This block holds the motor end of a 16 mm ball screw and takes all its thrust, up to 1,900 N either way. Datum: the screw's axis in the block's motor-side face, x away from the motor.

The base lies at z −23. It has M5 threads at x 7 and 23, y ±21, and two 4 mm dowels, 5 proud, at x 15, y ±23. Inside go two bearings, 28 outside and 8 wide each. On the motor side a cover reaches in 4 mm with a 28 mm spigot and is held by four M3 screws on a 25 mm square. On the other side sits a shaft seal, 24 outside and 4 wide, on a 16 mm sleeve.

When the slide overruns, two 15 mm buffers strike the far face, x 30, at y ±17.5, z 2.5. Room: y ±29.5, and z up to 28. Indoor use; 400 a year.

Thrust and a true bearing seat lead to C45, milled and bored from flat bar and blackened. The block is 30 mm long, 56 wide and 43 high.

The seat is bored 28 H7 and 20 mm deep: 16 for the bearings and 4 for the cover's spigot. It ends at a shoulder with a 22 mm opening. At 1,900 N the shoulder sees 1,900 / 236 mm² = 8 MPa. From the far side a 24 mm recess, 7 deep, takes the seal.

One dowel enters a round hole and the other a slot across the travel. A small error in their spacing then cannot jam the block, and both still resist thrust. The M5 heads are sunk to 1 mm below the axis, beside the bore, where 2.25 mm of wall remains. The upper edges are chamfered 11 mm, outside the area that the buffers strike. The top also has a 3 mm blind hole.

The part in FreeCAD (millimetres):

```python
"""Fixed block."""

import math

import FreeCAD as App
import Part
from FreeCAD import Vector

AXIS_Z = 43  # screw and motor
LEAD_IN = 0.5  # at bores and spigots
PITCH = {3: 0.5, 4: 0.7, 5: 0.8, 6: 1}
CORE = {3: 2.5, 4: 3.3, 5: 4.2, 6: 5}
CLEAR = {3: 3.4, 4: 4.5, 5: 5.5, 6: 6.6}
SINK = {3: 6, 4: 8, 5: 9.5, 6: 11}
POINT = 140  # carbide drills
UNDER_TAP = 3  # pitches drilled past a blind thread
BASE_T = 20
BLOCK_W, BLOCK_TOP, BLOCK_CHAMFER = 56, 20, 11
BLOCK_FOOT = AXIS_Z - BASE_T
BLOCK_HOLES_Y, BLOCK_SEAT = 21, -1  # the screws' heads bear just under the axis
FIXED_L = 30
FIXED_HOLES_X = (7, 23)
TOP_HOLE_X, TOP_HOLE_D, TOP_HOLE_DEPTH = 6, 3, 2.5  # in the fixed block's top
DOWEL_D, DOWEL_L, DOWEL_DEPTH = 4, 12, 7
FIXED_DOWEL_Y = 23
DOWEL_SLOT_L = 6
DOWEL_SLIP = 0.03
DOWEL_SOCKET = DOWEL_L - DOWEL_DEPTH + 1
BEARING_W = 8
PAIR_D = 28
LIP_D = 22
SEAL_D = 24
SEAL_DEPTH = 7
COVER_SPIGOT = 4
COVER_HOLES = 25
COVER_THREAD = 7.5
PAIR_DEPTH = COVER_SPIGOT + 2 * BEARING_W
BOTH = (-1, 1)


def turned(*outline):
    """A body of revolution about z from (radius, z) corners."""
    corners = [Vector(r, 0, z) for r, z in outline]
    face = Part.Face(Part.makePolygon(corners + corners[:1]))
    return face.revolve(Vector(0, 0, 0), Vector(0, 0, 1), 360)


def point(d):
    return d / 2 / math.tan(math.radians(POINT / 2))


def drilled_depth(m, thread):
    return thread + UNDER_TAP * PITCH[m]


def tapped(m, thread):
    """A blind tapped hole that goes down from z = 0."""
    depth = drilled_depth(m, thread)
    return turned((0, 0), (m / 2, 0), (m / 2, -thread), (CORE[m] / 2, -thread), (CORE[m] / 2, -depth), (0, -depth - point(CORE[m])))


def reamed(d, depth):
    """A blind dowel hole that goes down from z = 0; the drill runs 1 deeper than the reamer."""
    core = DOWEL_D - 0.2
    return turned((0, 0), (d / 2 + 0.3, 0), (d / 2, -0.3), (d / 2, -depth), (core / 2, -depth), (core / 2, -depth - 1), (0, -depth - 1 - point(core)))


def slot_wire(length, width, z=0):
    """A slot's outline along x, centred on the z axis."""
    r = width / 2
    c = length / 2 - r
    return Part.Wire([
        Part.LineSegment(Vector(-c, -r, z), Vector(c, -r, z)).toShape(),
        Part.Arc(Vector(c, -r, z), Vector(c + r, 0, z), Vector(c, r, z)).toShape(),
        Part.LineSegment(Vector(c, r, z), Vector(-c, r, z)).toShape(),
        Part.Arc(Vector(-c, r, z), Vector(-c - r, 0, z), Vector(-c, -r, z)).toShape(),
    ])


def blind_slot(length, width, depth):
    """It lies along x and goes down from z = 0, with a lead-in."""
    slot = Part.Face(slot_wire(length, width)).extrude(Vector(0, 0, -depth))
    lead_in = Part.makeLoft([slot_wire(length + 0.6, width + 0.6), slot_wire(length, width, -0.3)], True, True)
    return slot.fuse(lead_in).removeSplitter()


def dowel_slot():
    return blind_slot(DOWEL_SLOT_L, DOWEL_D + DOWEL_SLIP, DOWEL_SOCKET)


def mouth(d):
    """The lead-in of a bore that goes down from z = 0."""
    return turned((0, 0), (d / 2 + LEAD_IN, 0), (d / 2, -LEAD_IN), (0, -LEAD_IN))


def forward(x, y=0, z=0):
    """A place whose z looks along the travel, away from the motor; its y is up."""
    return App.Placement(Vector(x, y, z), App.Rotation(Vector(0, 1, 0), Vector(0, 0, 1), Vector(1, 0, 0), "ZXY"))


def backward(x, y=0, z=0):
    return App.Placement(Vector(x, y, z), App.Rotation(Vector(0, -1, 0), Vector(0, 0, 1), Vector(-1, 0, 0), "ZXY"))


def square(side):
    return [(u * side / 2, v * side / 2) for u, v in ((-1, -1), (1, -1), (1, 1), (-1, 1))]


FIXED_HOLES = [(x, side * BLOCK_HOLES_Y) for side in BOTH for x in FIXED_HOLES_X]
FIXED_DOWELS = [(FIXED_L / 2, side * FIXED_DOWEL_Y) for side in BOTH]
BLOCK_SECTION = [(-BLOCK_W / 2, -BLOCK_FOOT), (BLOCK_W / 2, -BLOCK_FOOT), (BLOCK_W / 2, BLOCK_TOP - BLOCK_CHAMFER), (BLOCK_W / 2 - BLOCK_CHAMFER, BLOCK_TOP),
                 (BLOCK_CHAMFER - BLOCK_W / 2, BLOCK_TOP), (-BLOCK_W / 2, BLOCK_TOP - BLOCK_CHAMFER)]


def bearing_block(length, holes, clear):
    """The block's outline with its sunk screw holes. The origin lies on the screw's axis, in the face toward the motor."""
    corners = [Vector(0, y, z) for y, z in BLOCK_SECTION]
    block = Part.Face(Part.makePolygon(corners + corners[:1])).extrude(Vector(length, 0, 0))
    for x, y in holes:
        block = block.cut(Part.makeCylinder(clear / 2, BLOCK_FOOT + BLOCK_TOP, Vector(x, y, -BLOCK_FOOT)))
        block = block.cut(Part.makeCylinder(SINK[5] / 2, BLOCK_TOP - BLOCK_SEAT, Vector(x, y, BLOCK_SEAT)))
    return block


def under_block(x, y):
    """A place in a block's underside, whose x lies across the travel."""
    return App.Placement(Vector(x, y, -BLOCK_FOOT), App.Rotation(Vector(1, 0, 0), 180) * App.Rotation(Vector(0, 0, 1), 90))


part = bearing_block(FIXED_L, FIXED_HOLES, CLEAR[5])
part = part.cut(reamed(DOWEL_D + DOWEL_SLIP, DOWEL_SOCKET).transformed(under_block(*FIXED_DOWELS[0]).toMatrix()))
part = part.cut(dowel_slot().transformed(under_block(*FIXED_DOWELS[1]).toMatrix()))

part = part.cut(Part.makeCylinder(LIP_D / 2, FIXED_L, Vector(0, 0, 0), Vector(1, 0, 0)))
part = part.cut(Part.makeCylinder(PAIR_D / 2, PAIR_DEPTH, Vector(0, 0, 0), Vector(1, 0, 0)))  # H7 for two 7001 bearings
part = part.cut(mouth(PAIR_D).transformed(backward(0).toMatrix()))
for u, v in square(COVER_HOLES):
    part = part.cut(tapped(3, COVER_THREAD).transformed(backward(0, u, v).toMatrix()))

part = part.cut(Part.makeCylinder(SEAL_D / 2, SEAL_DEPTH, Vector(FIXED_L - SEAL_DEPTH, 0, 0), Vector(1, 0, 0)))
part = part.cut(mouth(SEAL_D).transformed(forward(FIXED_L).toMatrix()))

top_hole = turned((0, 0), (TOP_HOLE_D / 2, 0), (TOP_HOLE_D / 2, -TOP_HOLE_DEPTH), (0, -TOP_HOLE_DEPTH - point(TOP_HOLE_D)))
part = part.cut(top_hole.translated(Vector(TOP_HOLE_X, 0, BLOCK_TOP)))

result = part.removeSplitter()
Part.show(result)
```
